We need the back half of a round timer's case, 200,000 a year. Datum: the timer's axis, z = 0 at the door it hangs on, +y up.

- A ring magnet, 54 × 24 × 2 mm, pulls 13 N; its outer face lies at z = 0.
- The front shell meets it at z = 24, radius 37.5. That shell's lip runs to z = 28.2 at inside radius 36.5. A bead of radius 36.05 ends at z = 25.2 in a 45-degree face.
- A key on the lip at +y, 3 wide, reaches in to radius 35.55 from z = 25.2.
- A bell, radius 31.1, fills z = 8 to 21 and must be heard.
- Ears reach radius 34.3 at z = 24.2 to 27.5.
- A screw head on the axis ends at z = 5.7; a 50 N push on the front may drive it back.

The timer also stands, tilted back about 10 degrees. The shell must come off for repair.

The shell must hold a magnet, let sound out, form a stand and still come off. I mould it in ABS, with a 2 mm floor.

A tongue 1 mm thick and 4 mm high enters the lip, 0.08 mm clear of the bead. Four barbs, each 6 mm wide, overlap the bead by 0.37 mm. Their faces lie at 45 degrees like the bead's, so they hold against the magnet but give way to a blade in the notch at the top. A slot 3.2 mm wide takes the key.

The magnet's recess is 1.5 mm deep, so the magnet stands 0.5 mm proud and touches the door first. Ten sound slots, 7 × 1.6 mm, lie outside it at radius 31.5. A post on the axis ends 0.25 mm short of the screw head: the bell's mounting stays free, yet a hard push is caught.

The sole slants 4 mm over 23.5 mm, which is 9.7 degrees. A shallow arch leaves two feet.

The part in CadQuery (millimetres):

```python
"""Rear shell."""

import math
import cadquery as cq

CASE_R, CASE_H, SEAM, SEAM_EDGE, WALL = 37.5, 40, 24, 0.15, 2
BACK_EDGE = 1.2
FOOT_EDGE = 3
FOOT_Y, FOOT_GAP, ARCH, SOLE_L = 33.5, 29, 1.1, 23.5  # the sole at the back, and the arch between its two feet
DRAFT = 0.6
PLATE = 1.5  # thickness of the floor over the magnet, and its reach past the magnet's edges
LAP, LIP, TONGUE, KEY_W = 4, 1, 1, 3  # the front shell's lip lies over the rear shell's tongue
BEAD, BEAD_H, BARB_Y, BARB_W = 0.45, 1.2, 24, 6  # four barbs catch behind the lip's bead, on faces at 45 degrees
PRY_ANGLE, PRY_H = 12, 0.8  # notch in the seam at the top, which also clears the front shell's gate
MAGNET_R, MAGNET_HOLE_R, MAGNET_H, PROUD = 27, 12, 2, 0.5  # magnetic rubber: holds 5 N along a painted door, and 100 N mm of twist
BUFFER_R, BUFFER_GAP = 1.5, 0.25  # behind the bell's screw, takes a blow on the knob
VENT_R, VENT_SIZE, VENTS = 31.5, (7, 1.6), 10  # sound slots round the magnet
SCREW_HEAD = 1.8
PLAY = 0.08
BELL_Z = 8
WASHER_T = 0.5


def polar(radius, angle):
    return radius * math.cos(math.radians(angle)), radius * math.sin(math.radians(angle))


def taper(height):
    return height * math.tan(math.radians(DRAFT))


def turned(*profile):
    """A body of revolution from (radius, height) corners."""
    return cq.Workplane("XZ").polyline(profile).close().revolve(360, (0, 0, 0), (0, 1, 0))


def post(radius, root, end):
    """A round boss or core pin, drafted from its root; radius is that of its end."""
    return turned((0, root), (radius + taper(abs(end - root)), root), (radius, end), (0, end))


def ring(inner, outer, root, end):
    """A round rib or groove, drafted from its root; the radii are those of its end."""
    draft = taper(abs(end - root))
    return turned((inner - draft, root), (outer + draft, root), (outer, end), (inner, end))


def sole(depth, inset=0):
    """The slanted plane on which the timer stands, or one that starts depth further in at the back."""
    angle = math.degrees(math.atan((CASE_R - FOOT_Y + depth) / SOLE_L))
    return cq.Workplane("XY", origin=(0, inset + depth - FOOT_Y, 0)).transformed(rotate=(angle, 0, 0))


def beyond(plane):
    return plane.center(0, -10).box(80, 20, 80)


def pry_notch():
    inner, outer = CASE_R - LIP - BEAD, CASE_R + 1
    start, end = 90 - PRY_ANGLE / 2, 90 + PRY_ANGLE / 2
    return (
        cq.Workplane("XY", origin=(0, 0, SEAM - PRY_H))
        .moveTo(*polar(inner, start))
        .lineTo(*polar(outer, start))
        .threePointArc(polar(outer, 90), polar(outer, end))
        .lineTo(*polar(inner, end))
        .threePointArc(polar(inner, 90), polar(inner, start))
        .close()
        .extrude(PRY_H)
    )


back, lap, floor = CASE_R - taper(SEAM), CASE_R - LIP - BEAD - PLAY, PROUD + WALL
inner, catch = lap - TONGUE, SEAM + BEAD_H - PLAY
arch_r = FOOT_GAP**2 / (8 * ARCH)

shell = (
    turned((back, PROUD), (CASE_R, SEAM - SEAM_EDGE), (CASE_R - SEAM_EDGE, SEAM), (lap, SEAM), (lap - taper(LAP), SEAM + LAP), (0, SEAM + LAP), (0, PROUD))
    .cut(beyond(sole(0)))
    .cut(sole(ARCH).center(0, -arch_r).cylinder(2 * SEAM + 4, arch_r))
)
shell = (
    shell.edges()
    .filter(lambda edge: edge.geomType() not in ("CIRCLE", "LINE") and edge.positionAt(0.5).z > 1)
    .fillet(FOOT_EDGE)
)
shell = shell.faces("<Z").edges().fillet(BACK_EDGE)

# four barbs, whose ends lie along x for the slides
barb = turned((lap - 0.5, catch - 0.5), (lap + BEAD, catch + BEAD), (lap + BEAD, catch + BEAD + 0.4), (lap - 0.5, SEAM + LAP - 0.1))
sides = (
    cq.Workplane("XY")
    .pushPoints([(0, BARB_Y), (0, -BARB_Y)])
    .box(2 * CASE_R, BARB_W, CASE_H, centered=(True, True, False))
)
shell = shell.union(barb.intersect(sides))

room = turned((0, floor), (inner - taper(SEAM + LAP), floor), (inner, SEAM + LAP), (0, SEAM + LAP)).edges("<Z").fillet(1)
shell = shell.cut(room.cut(beyond(sole(ARCH, WALL + 0.2))))

shell = (
    shell.union(ring(MAGNET_HOLE_R - PLATE, MAGNET_R + PLATE, floor, MAGNET_H + PLATE))
    .union(post(BUFFER_R, floor, BELL_Z - WASHER_T - SCREW_HEAD - BUFFER_GAP))
    .cut(ring(MAGNET_HOLE_R - 0.3, MAGNET_R + 0.3, 0, MAGNET_H))
)

vents = cq.Workplane("XY").polarArray(VENT_R, -45, 270, VENTS).slot2D(*VENT_SIZE, 90).extrude(floor)
key = cq.Workplane("XY", origin=(0, lap, SEAM + 1)).box(KEY_W + 0.2, 3, LAP, centered=(True, True, False))
shell = shell.cut(vents).cut(key).cut(pry_notch())

result = shell
```
